- If a centrifuge's rotor bursts at 13,300 rpm, this part must catch the pieces: 3.7 kJ. Datum: base plate's top face on the rotor axis; x right, y rear, in mm.
- Rotor and cover: radius 89, heights 98 to 146.
- Plastic bowl between them: outer radius up to 99.6. The underside of its rim is 166 high at the axis and rises 5° to the rear.
- Steel base, 1.9 thick: slots 12.6 × 3.54, mid-radius 102.9, at 12, 168 and 270°.
- Two steel arms, 3.04 thick, meet its outside at x ±94.4, y 45, heights 88 to 162. They hold the lid's hinge in a burst.
- Near x 0 the lid latch begins at y −106.8.
- A circuit-board bay, 63 high, slides in from the rear as far as y 48. Air and wiring must pass too.
- One person carries the machine, which may weigh 12 kg at most.
- 4,000 a year.

Steel that stretches before it tears suits this job. The ring is 3.04 mm S235, laser cut flat, rolled to 101.5 mm inner radius, butt-welded through its full thickness at the rear seam, welded to the base and the arms, then zinc plated. With an open seam the ring would unroll in a burst. Its band holds 167 cm³ of steel. Taking up all 3.7 kJ evenly would stretch it by 3,700 / (167 × 235) = 9%, and S235 stands over 20%. Real fragments hit locally, so only a burst test can prove it.

The band starts 79 mm above the base, 19 mm below the rotor. Its top edge slopes 5° with the bowl's rim and stays 2 mm under it. At its lowest, in front, it is still 9 mm above the cover.

Below the band stand three 40 mm legs. A full wall would add 1 kg and block air, wiring and the board bay. The rear legs end at y 41, clear of the bay. A 12 mm tab under each leg locates the ring; at 1.5 mm long it doesn't come through the base.

CAD program (FreeCAD, mm):

```python
"""Guard ring. Rolled burst guard, located by a tab under each leg; its seam lies at the rear"""

import math
import FreeCAD as App
import Part
from FreeCAD import Vector

WALL = 3
LID_TILT = 5
RIM_Z = 181
FOOT_H = 10
BASE_T = 1.9
FLOOR_Z = FOOT_H + BASE_T
GUARD_R, GUARD_T, GUARD_LEG_H, GUARD_GAP = 101.5, 3.04, 79, 2
GUARD_H = RIM_Z - WALL - GUARD_GAP - FLOOR_Z  # at the sides; its top edge follows the bowl's rim
GUARD_LEGS, GUARD_LEG_W, GUARD_TAB = (12, 168, 270), 40, (12, 1.5)

X, Z = Vector(1, 0, 0), Vector(0, 0, 1)


def tube(outer, bore, length, base):
    return Part.makeCylinder(outer / 2, length, base).cut(Part.makeCylinder(bore / 2, length, base))


# A full tube down to the tabs' lower ends, cut off along the tilted rim
ring = tube(2 * (GUARD_R + GUARD_T), 2 * GUARD_R, GUARD_TAB[1] + GUARD_LEG_H + GUARD_H,
            Vector(0, 0, -GUARD_TAB[1]))
size = 4 * GUARD_R
above = Part.makeBox(size, size, size, Vector(-size / 2, -size / 2, 0))
above = above.rotated(Vector(0, 0, 0), X, LID_TILT).translated(Vector(0, 0, GUARD_H))
ring = ring.cut(above)

# Clear the gaps between the legs, then those between the tabs
next_legs = GUARD_LEGS[1:] + (GUARD_LEGS[0] + 360,)
for width, height, foot in ((GUARD_LEG_W, GUARD_LEG_H, 0), (*GUARD_TAB, -GUARD_TAB[1])):
    arc = math.degrees(width / (GUARD_R + GUARD_T / 2))
    for angle, next_angle in zip(GUARD_LEGS, next_legs):
        gap = Part.makeCylinder(2 * GUARD_R, height, Vector(0, 0, foot), Z, next_angle - angle - arc)
        ring = ring.cut(gap.rotated(Vector(0, 0, 0), Z, angle + arc / 2))

result = ring
Part.show(result)
```
